An air motor's rotor must run 0.04 mm from its front end plate without touching it. This part sets that gap. It sits on the rotor's journal between the front bearing and the rotor's end. Zero is the rear face of the bearing's inner ring.

- Journal: 10.006 mm diameter.
- End plate: its running face is nominally at 3.00. The position varies from motor to motor as plates and bearings vary.
- The spacer passes through the plate's 14.2 mm hole and turns with the rotor at 16,000 rpm. Air at up to 6.2 bar tries to leak through that gap.
- A nut-like pinion clamps bearing, spacer and rotor together.
- 300 a year.

The length is the whole purpose: 3.00 mm to the running face plus 0.04 of gap makes 3.04. The neighbours vary by as much as the gap itself, so no fixed length would suit every motor. The ring is turned slightly long from C45 and ground to suit the motor it goes into. Grinding also keeps its ends parallel, and they must be, because a clamped ring with uneven ends would bend the journal.

The 14 mm outside leaves 0.1 mm all round in the plate's hole, so it doesn't rub. This slows the leak but doesn't choke it: the clearance is 4.4 mm² of open area, and the rotor's four vane slots reach in past the hole's edge, so the air under the vanes enters it without crossing the 0.04 running gap. The bore is 10.05, so it slides over the journal by hand and comes off again for regrinding. Chamfers of 0.4 in the bore clear any radius at the journal's root, and 0.2 outside removes the burr.

CAD program (FreeCAD, mm):

```python
"""Rotor spacer."""

import FreeCAD as App
import Part
from FreeCAD import Vector

SHIM_T = 0.5
FRONT_BEARING = (10, 30, 9)  # 6200, clearance C3 because both its rings are tight
MOTOR_WASHER_T = 1.5
MOTOR_SEAT = 23
FRONT_BEARING_Y, PROUD, FRONT_WEB = MOTOR_SEAT + SHIM_T + MOTOR_WASHER_T, 0.1, 2.5
FRONT_POCKET = FRONT_BEARING[2] + SHIM_T - PROUD
FRONT_PLATE_Y, FRONT_PLATE_L = FRONT_BEARING_Y + PROUD, FRONT_POCKET + FRONT_WEB
CYLINDER_Y = FRONT_PLATE_Y + FRONT_PLATE_L
END_GAP = 0.04
ROTOR_Y = CYLINDER_Y + END_GAP
SPACER_D, SPACER_L = 14, ROTOR_Y - FRONT_BEARING_Y - FRONT_BEARING[2]  # ground to suit, to centre the rotor between its plates


def tube(d, length, edge):
    """A plain outside or bore from z = 0, with the chamfer on its ends."""
    return d / 2, length, edge


def ends(shape, radius):
    """The round edges of this radius."""
    return [e for e in shape.Edges if isinstance(e.Curve, Part.Circle) and abs(e.Curve.Radius - radius) < 1e-4]


SPACER_OUT, SPACER_IN = tube(SPACER_D, SPACER_L, 0.2), tube(FRONT_BEARING[0] + 0.05, SPACER_L, 0.4)

spacer = Part.makeCylinder(*SPACER_OUT[:2]).cut(Part.makeCylinder(*SPACER_IN[:2]))
for radius, _, edge in (SPACER_OUT, SPACER_IN):
    spacer = spacer.makeChamfer(edge, ends(spacer, radius))

result = spacer
Part.show(result)
```
